This piece separates a turntable's live faceplate from the steel carrier that turns it, so that welding current stays out of the bearings.

Measure from the carrier's top face and axis. The carrier is 250 mm across, with a central recess 130 mm wide; screw heads in it reach to 6 mm below the face. The plate's flat underside must lie 4 mm above the carrier, and its hub, 119.8 mm across, fills that height. Fifteen M8 screws in 9.8 mm insulating tubes stand on a 190 mm circle, in three groups of five, 20° apart, centred on 60°, 180° and 300°. Three 20 mm insulating dowels share the circle at 0°, 120° and 240°; they locate the plate.

Each screw pulls 18 kN, and friction passes 2,500 N m. A fixed ring, 3 mm below the carrier's face, holds a rubber seal between 250 and 280 mm diameter. Protect it from spatter. Make 300 a year.

The disc must insulate and bear pressure, but it needs little strength in tension, so phenolic laminate serves. The screws' 270 kN spread over about 33,500 mm² of carrier face give 8 MPa.

It is 4 mm thick and 290 mm across. That overhangs the seal by 5 mm all round and turns 3 mm clear of the fixed ring.

A spigot of 129.95 mm centres the disc in the carrier's recess and reaches 4 mm down, short of the screw heads. Its 5 mm wall stands between hub and carrier and lengthens the surface path between them to about 9 mm. The 120 mm bore clears the hub by 0.1 mm all round, since the dowels locate the plate.

Screw holes are 10.5 mm and dowel holes 20.5 mm, so the disc never takes side load from either. It is milled in one set-up from sheet, whose untouched face becomes the plate's seat.

CAD program (CadQuery, mm):

```python
"""Insulating disc. Spaces the faceplate from the carrier and keeps the welding current out of the bearings."""

import math
import cadquery as cq


def polar(radius, angle):
    return radius * math.cos(math.radians(angle)), radius * math.sin(math.radians(angle))


def bolt_circle(diameter, count, first=0):
    return [polar(diameter / 2, first + 360 * k / count) for k in range(count)]


PLATE_EDGE = 0.5
PLATE_CIRCLE = 190
PLATE_SCREWS = [polar(PLATE_CIRCLE / 2, group + 20 * k) for group in (60, 180, 300) for k in range(-2, 3)]
SLEEVE_HOLE = 10
HUB_D = 120
HUB_H = 4
PLATE_DOWELS = bolt_circle(PLATE_CIRCLE, 3)
PLATE_DOWEL_D = 20
FIT = 0.05  # a pilot is this much under its bore
DISC_D, DISC_T, DISC_SPIGOT_D, DISC_SPIGOT_H, DISC_PLAY = 290, HUB_H, 130, 4, 0.5  # it also roofs the reducer's seal

disc = (
    cq.Workplane("XY")
    .circle(DISC_D / 2)
    .extrude(DISC_T)
    .faces("<Z")
    .workplane(origin=(0, 0, 0))
    .circle((DISC_SPIGOT_D - FIT) / 2)
    .extrude(DISC_SPIGOT_H)
    .faces("<Z")
    .edges()
    .chamfer(PLATE_EDGE)
    .faces(">Z")
    .workplane(origin=(0, 0, 0))
    .hole(HUB_D)
    .pushPoints(PLATE_SCREWS)
    .hole(SLEEVE_HOLE + DISC_PLAY)
    .pushPoints(PLATE_DOWELS)
    .hole(PLATE_DOWEL_D + DISC_PLAY)
)

result = disc
```
